- Face plate of a hand-wound cable reel on a prosthetic socket's cuff. It keeps the reel's inner parts in; 80 are needed a year.
- Datum: the knob's axis, at the plate's outer face; x along the housing, depth inward.
- Housing: its face is 2.5 mm deep. Edges at x −19.5 and 18.5; it is 69 mm high at the first and 90 at the second, where corners are R13.
- Knob: a 30 mm disc whose back is 1 mm deep, with a 24.2 mm boss below it. It turns, and pulls out by 2.4 mm.
- Ratchet disc: 27.4 mm across, its top 2.65 mm deep. It must stay down when the knob is pulled with up to 25 N.
- M3 screws, from behind, end 3 mm deep at x −14, y ±30 and x 9, y ±35.5. The housing has round seats there, 7.4 mm across and 4.2 mm deep.
- Sweat, knocks.

Only 2.5 mm lie between the housing and the outside, and the knob's disc sinks into them. I recess the plate by 1.3 mm over 31 mm, which clears the disc by 0.3 mm. Below that a ledge 1.2 mm thick closes in to 24.8 mm. It passes the knob's boss and overlaps the ratchet disc's edge by 1.3 mm, so a pull on the knob cannot lift the disc out.

The plate is too thin for a threaded insert. Four bosses, 7 mm across, reach 4 mm down into the housing's seats and hold the inserts. They also locate the plate, and no screw shows on the face.

Hollows of 1.2 mm lighten the underside, clear of the rim, the reel and the screws. The outline follows the housing and is the same for both sides of the cuff, so one sintered PA12 part serves both.

The part in FreeCAD (millimetres):

```python
"""Middle block cover."""

import math

import FreeCAD as App
import Part
from FreeCAD import Vector

EDGE_R = 0.7
INNER, OUTER, HIGHS, CORNER = 19.5, 18.5, (34.5, 45), 13
SCREWS = [(x, s * y) for x, y in ((-14, 30), (9, 35.5)) for s in (1, -1)]
PLATE_T, RECESS_D, RECESS_DEPTH, LEDGE_D = 2.5, 31, 1.3, 24.8
PLATE_RELIEF, PLATE_RIM = 1.2, 3  # the hollow inside a cover or base
RING_D = 33
BOSS_D = 7
BOSS_H = 4
M3_INSERT_D = 4
M3_ROOM = 0.5
LEAD_IN = 0.3  # chamfer on seats, spigots and shaft ends
HOUSING_FACE = -PLATE_T


def outline(corners):
    """A polygon through (x, y) or (x, y, radius)."""
    points = [Vector(corner[0], corner[1], 0) for corner in corners]
    bends = []
    for i, corner in enumerate(corners):
        point = points[i]
        if len(corner) < 3:
            bends.append((point,))
            continue
        radius = corner[2]
        back = (points[i - 1] - point).normalize()
        ahead = (points[(i + 1) % len(points)] - point).normalize()
        half = back.getAngle(ahead) / 2
        reach = radius / math.tan(half)
        middle = (back + ahead).normalize() * (radius / math.sin(half) - radius)
        bends.append((point + back * reach, point + middle, point + ahead * reach))
    edges = []
    for i, bend in enumerate(bends):
        edges.append(Part.LineSegment(bends[i - 1][-1], bend[0]).toShape())
        if len(bend) == 3:
            edges.append(Part.Arc(*bend).toShape())
    return Part.Face(Part.Wire(edges))


def slab(face, low, high):
    """Extrudes a face that lies in XY from one height to another."""
    return face.translated(Vector(0, 0, low)).extrude(Vector(0, 0, high - low))


def rod(diameter, low, high, x=0, y=0):
    return Part.makeCylinder(diameter / 2, high - low, Vector(x, y, low))


def insert_hole(x, y, face, depth):
    """For a heat-set insert and its screw, which reach this deep."""
    return rod(M3_INSERT_D, face, face + depth + M3_ROOM, x, y)


def block_corners():
    return [(-INNER, -HIGHS[0]), (OUTER, -HIGHS[1], CORNER), (OUTER, HIGHS[1], CORNER),
            (-INNER, HIGHS[0])]


def plate_relief(edge, low, high):
    """The hollow of a cover or base, clear of its rim, the reel and the screws."""
    rooms = slab(edge.makeOffset2D(-PLATE_RIM), low, high)
    keep = [rod(RING_D + 2, low - 1, high + 1)]
    keep += [rod(BOSS_D + 4, low - 1, high + 1, x, y) for x, y in SCREWS]
    return rooms.cut(keep[0].multiFuse(keep[1:]))


edge = outline(block_corners())
boss_end = HOUSING_FACE - BOSS_H

cover = slab(edge, HOUSING_FACE, 0)
cover = cover.makeFillet(EDGE_R, [e for e in cover.Edges if e.BoundBox.ZMin > -0.01])
cover = cover.cut(rod(RECESS_D, -RECESS_DEPTH, 1))
cover = cover.cut(rod(LEDGE_D, HOUSING_FACE - 1, 1))  # its ledge keeps the pawl disc in
cover = cover.cut(plate_relief(edge, HOUSING_FACE, HOUSING_FACE + PLATE_RELIEF))
cover = cover.multiFuse([rod(BOSS_D, boss_end, HOUSING_FACE, x, y) for x, y in SCREWS]).removeSplitter()
if cover.ShapeType != "Solid":
    cover = cover.Solids[0]
cover = cover.makeChamfer(LEAD_IN, [e for e in cover.Edges if e.BoundBox.ZMax < boss_end + 0.01])
for x, y in SCREWS:
    cover = cover.cut(insert_hole(x, y, boss_end, 4))

result = cover
Part.show(result)
```
